- Lifts the top of a pool cleaner, so that it rights itself under water. Each must give at least 0.6 N of net lift.
- One sits on each side of a flat upright web, in a hollow 23 mm deep from the web.
- Datum: floor under the cleaner's centre; x forward, z up, mm.
- Hollow's back and crown run through (-48, 90), (-34, 132), (17, 189) and (94, 215).
- Its front and underside run through (-8, 90), (2, 131), (40, 177) and (85, 189).
- Two pegs, 5 across and 10.8 long, stand out from each face of the web at (-12, 135) and (43, 190).
- Down to 3 m of chlorinated water, for years.
- Two per cleaner, 40,000 a year.

Net lift comes from volume, so the block fills most of the hollow: a curved bar 20 mm thick, about 72 cm³. At 40 g/l it weighs 3 g, which leaves (72 - 3) x 0.0098 = 0.68 N.

It is expanded polyethylene, steam-moulded from beads. Its cells are closed, so a nick does not flood it as it would a hollow float. How much it shrinks at 3 m is to be tested.

Two holes run right through, 4.2 mm in the middle and about 4.5 mm at the faces. They squeeze the 5 mm pegs, so no glue or clip is needed. The block tapers 2 degrees from its middle to both faces for release. Being symmetrical about that middle, it fits either side of the web, and one mould makes all 40,000. Its corners are rounded to 5 mm.

CAD program (FreeCAD, mm):

```python
"""Float, drawn lying flat: x is forward as in the brief, y is the brief's z (height above the floor), and z runs across the cleaner from the block's middle."""

import math

import FreeCAD as App
import Part
from FreeCAD import Vector

FLOAT_BACK = [(-44, 90), (-27, 132), (17, 181), (94, 214)]
FLOAT_FRONT = [(-9.5, 90), (1, 131.5), (38, 177.5), (94, 191)]
FLOAT_T = 20
FLOAT_CORNER = 5
PEGS = [(-12, 135), (43, 190)]
PEG_D = 5


def side_arcs(side, sign):
    """Arcs of one side, bottom to top, as (centre, radius, first normal, last normal).

    The normals point out of the float; sign is 1 for a bulging side and -1 for a
    hollow one, whose radii are negative.
    """
    start, middle, joint, end = [Vector(x, y, 0) for x, y in side]
    low = Part.Circle(start, middle, joint)
    low_centre = low.Center
    low_radius = sign * low.Radius

    # The upper arc leaves the joint tangent to the lower one
    inward = (low_centre - joint).normalize()
    chord = end - joint
    radius = chord.dot(chord) / (2 * inward.dot(chord))
    high_centre = joint + inward * radius
    high_radius = sign * radius

    # Centres of the corner rounds
    y = start.y + FLOAT_CORNER
    reach = low_radius - FLOAT_CORNER
    x = low_centre.x - math.sqrt(reach**2 - (y - low_centre.y) ** 2)
    bottom = Vector(x, y, 0)
    x = end.x - FLOAT_CORNER
    reach = high_radius - FLOAT_CORNER
    y = high_centre.y + math.sqrt(reach**2 - (x - high_centre.x) ** 2)
    top = Vector(x, y, 0)

    n_bottom = (bottom - low_centre).normalize() * sign
    n_joint = inward * -sign
    n_top = (top - high_centre).normalize() * sign
    return [
        (bottom, FLOAT_CORNER, Vector(0, -1, 0), n_bottom),
        (low_centre, low_radius, n_bottom, n_joint),
        (high_centre, high_radius, n_joint, n_top),
        (top, FLOAT_CORNER, n_top, Vector(1, 0, 0)),
    ]


def outline(inset, z):
    """Closed outline of the float, drawn in by inset, at height z."""

    def arc_points(centre, radius, n1, n2):
        normals = (n1, (n1 + n2).normalize(), n2)
        return [centre + n * (radius - inset) + Vector(0, 0, z) for n in normals]

    back = [arc_points(*arc) for arc in side_arcs(FLOAT_BACK, 1)]
    front = [arc_points(*arc)[::-1] for arc in reversed(side_arcs(FLOAT_FRONT, -1))]
    curves = [Part.Arc(*points) for points in back]
    curves.append(Part.LineSegment(back[-1][-1], front[0][0]))
    curves += [Part.Arc(*points) for points in front]
    curves.append(Part.LineSegment(front[-1][-1], back[0][0]))
    return Part.Wire([curve.toShape() for curve in curves])


half_t = FLOAT_T / 2
half = Part.makeLoft(
    [outline(0, 0), outline(half_t * math.tan(math.radians(2)), half_t)], True, True
)
block = half.fuse(half.mirror(Vector(0, 0, 0), Vector(0, 0, 1)))

peg_r = PEG_D / 2 - 0.4
peg_end_r = peg_r + half_t * math.tan(math.radians(1))
for x, y in PEGS:
    for direction in (1, -1):
        block = block.cut(
            Part.makeCone(peg_r, peg_end_r, half_t, Vector(x, y, 0), Vector(0, 0, direction))
        )

result = block
Part.show(result)
```
